Three sensors in a turning camera ball look out through the front housing, which holds their windows and keeps rain off; 150 are needed a year. With x along the view from the ball's centre, it joins a rear housing at x 26 that is a sphere of radius 46 with flats at y ±37, and nothing may stand outside that sphere. The windows are 1.2 thick: Ø19 at (y, z) = (−12, 12), Ø15 at (12, 11) and Ø28 at (0, −13), with lenses 3 smaller that reach x 34; a camera plate with its front at x −6 must be clamped against the rear housing by 2.2 mm tapping screws that come through it at (−23, −9), (11, −28) and (2, 29) and stand 6 proud.

The windows need a flat, so I cut the sphere off at x 36. That leaves a disc of 28.6 mm radius, and the Ø28 window just fits, with 1.1 mm of rim left at the surface, outside the seat's lead-in.

The front wall is 2.6 mm. Half of it is a seat 1.3 deep, so each pane, glued in, sits 0.1 mm below the surface; the other half is the ledge behind it. Each opening is 2 mm smaller than its pane and still clears the lens by 0.5 mm all round. The side wall stays at 1.6 mm.

Three Ø5.4 posts run from the front of the shell back to x −6. They clamp the camera plate and hold the face to the rear housing with the same screws, so no screw shows in front. Their Ø1.7 pilot holes are 8 deep for 6 mm of screw. With a rim at x 26, the posts would meet the plate just as the seam closes, with no play; each sintered housing can be off by some 0.3 mm there, 0.6 mm together, so either the plate would be loose or the seam would stand open to rain. The face's rim therefore stops 0.7 mm short, at x 26.7, so that the posts always seat first. That leaves a seam of 0.1 to 1.3 mm. It is filled with silicone, which is laid on the rim before the screws are driven, wiped flush with the sphere, and peels off for service.

Long posts behind a thin wall are simple to sinter in PA12, and 150 a year do not justify a mould.

CAD program (CadQuery, mm):

```python
"""Ball face."""

import cadquery as cq

WALL = 1.6  # sintered shells
LEAD_IN = 0.4
BALL_R = 46
BALL_FLAT = 37
FACE_X = 36
FACE_SEAM = 26
SEAM_GAP = 0.7  # lets the posts seat before the rims meet; filled with silicone
WINDOWS = ((-12, 12, 19), (12, 11, 15), (0, -13, 28))  # daylight camera, range finder, thermal camera: y, z, diameter
CAMERA_BACK = -6
BALL_POSTS = ((-23, -9), (11, -28), (2, 29))
PILOT_HOLE = {2.2: 1.7, 2.9: 2.3}


def ball_between(radius, flat, aft, front):
    """A sphere with its two sides cut flat, from one x to another."""
    slab = cq.Workplane("XY", origin=(aft, -flat, -BALL_R - 1)).box(
        front - aft, 2 * flat, 2 * BALL_R + 2, centered=False
    )
    return cq.Workplane("ZX").sphere(radius).intersect(slab)


def make_ball_face():
    face = ball_between(BALL_R, BALL_FLAT, FACE_SEAM + SEAM_GAP, FACE_X).cut(
        ball_between(BALL_R - WALL, BALL_FLAT - WALL, FACE_SEAM - 1, FACE_X - 2.6)
    )

    back = cq.Workplane("YZ", origin=(CAMERA_BACK, 0, 0)).pushPoints(BALL_POSTS)
    posts = (
        back.circle(5.4 / 2)
        .extrude(FACE_X - CAMERA_BACK - 1)
        .intersect(cq.Workplane("ZX").sphere(BALL_R - WALL / 2))
    )
    pilots = back.circle(PILOT_HOLE[2.2] / 2).extrude(8)
    face = face.union(posts).cut(pilots)

    front = cq.Workplane("YZ", origin=(FACE_X, 0, 0))
    for y, z, d in WINDOWS:
        face = face.cut(front.center(y, z).circle((d + 0.2) / 2).extrude(-1.3))
    face = face.faces(">X").edges().filter(lambda e: e.radius() < 20).chamfer(LEAD_IN)
    for y, z, d in WINDOWS:
        face = face.cut(front.center(y, z).circle((d - 2) / 2).extrude(-4))
    return face


result = make_ball_face()
```
